Operators press the keys of a cryopump's control pad through gloves, and your piece is the panel behind those keys. Positions are (x,y) from the pad's centre, in mm.

It drops into a plastic case with an opening of 216.8 × 132.8 and corner radii of about 6.5. It rests on four screw bosses at (±100,±58) for 2.9 mm tapping screws. A thumb tab on the case takes up the middle of the lower edge, 44.2 wide and up to y = −54.9.

On the front are stuck a membrane keypad, 180 × 68 at (0,20), and two keys, 14 × 14, at (55,−35) and (75,−35). Their flat tails go through to the back: 11 wide at (20,20), and 3 wide at (55,−38.5) and (75,−31.5). A display, read through the panel, shows a line of text within 100 × 13 at (−19,−35). Its face is 0.4 behind the panel and must not be touched when a key is pressed with 10 N. Indoor use, 500 a year.

The panel must be flat, so that the keys stick, and stiff enough to stay off the display. I cut it by laser from 1.52 mm DC01 sheet and powder coat it.

Taken as a strip 107 mm wide, which is what window and notch leave, on supports 200 mm apart, it bends about 0.26 mm under 10 N in the middle. The gap to the display is 0.4 mm.

The outline is 215.5 × 131.5 mm with 6.5 mm corners, which leaves about 0.65 mm all round in the case. A notch 46 mm wide, cut up to y = −54, clears the thumb tab by 0.9 mm.

The window is 100 × 13 mm, the size of the text. The keypad's tail passes through a slot of 18 × 6 mm, and the two small tails through 6 mm holes, so all three hang clear of the cut edges. The slot and holes lie under the keys and don't show. Four 3.8 mm holes give the 2.9 mm screws room for the moulded bosses to be slightly off.

CAD program (FreeCAD, mm):

```python
"""Face panel."""

import FreeCAD as App
import Part
from FreeCAD import Vector

PAD_W = 222
PAD_H = 138
PAD_R = 9
PAD_WALL = 2.5
WINDOW_Y = -35
TAB_W = 43
TAB_H = 13
PANEL_T = 1.52
PANEL_SCREWS = [(x, y) for x in (-100, 100) for y in (-58, 58)]
DISPLAY_X = -19
VIEW_W = 100
VIEW_H = 13
SCROLL_X = (55, 75)
KEYBOARD_Y = 20
KEY_TAIL_X = 20
SCROLL_TAIL_Y = (WINDOW_Y - 3.5, WINDOW_Y + 3.5)


def rounded_plate(w, h, r, x=0, y=0):
    box = Part.makeBox(w, h, PANEL_T, Vector(x - w / 2, y - h / 2, 0))
    corners = [e for e in box.Edges if e.BoundBox.ZLength > PANEL_T / 2]
    return box.makeFillet(r, corners)


def slot(length, width, x, y):
    r = width / 2
    a = length / 2 - r
    edges = [
        Part.LineSegment(Vector(x - a, y - r, 0), Vector(x + a, y - r, 0)).toShape(),
        Part.Arc(Vector(x + a, y - r, 0), Vector(x + a + r, y, 0), Vector(x + a, y + r, 0)).toShape(),
        Part.LineSegment(Vector(x + a, y + r, 0), Vector(x - a, y + r, 0)).toShape(),
        Part.Arc(Vector(x - a, y + r, 0), Vector(x - a - r, y, 0), Vector(x - a, y - r, 0)).toShape(),
    ]
    return Part.Face(Part.Wire(edges)).extrude(Vector(0, 0, PANEL_T))


panel = rounded_plate(PAD_W - 2 * PAD_WALL - 1.5, PAD_H - 2 * PAD_WALL - 1.5, PAD_R - PAD_WALL)

cuts = [
    rounded_plate(TAB_W + 3, 2 * TAB_H + 4, 4, 0, -PAD_H / 2),
    rounded_plate(VIEW_W, VIEW_H, 1, DISPLAY_X, WINDOW_Y),
    slot(18, 6, KEY_TAIL_X, KEYBOARD_Y),
]
for x, y in zip(SCROLL_X, SCROLL_TAIL_Y):
    cuts.append(Part.makeCylinder(3, PANEL_T, Vector(x, y, 0)))
for x, y in PANEL_SCREWS:
    cuts.append(Part.makeCylinder(1.9, PANEL_T, Vector(x, y, 0)))

result = panel.cut(cuts)
Part.show(result)
```
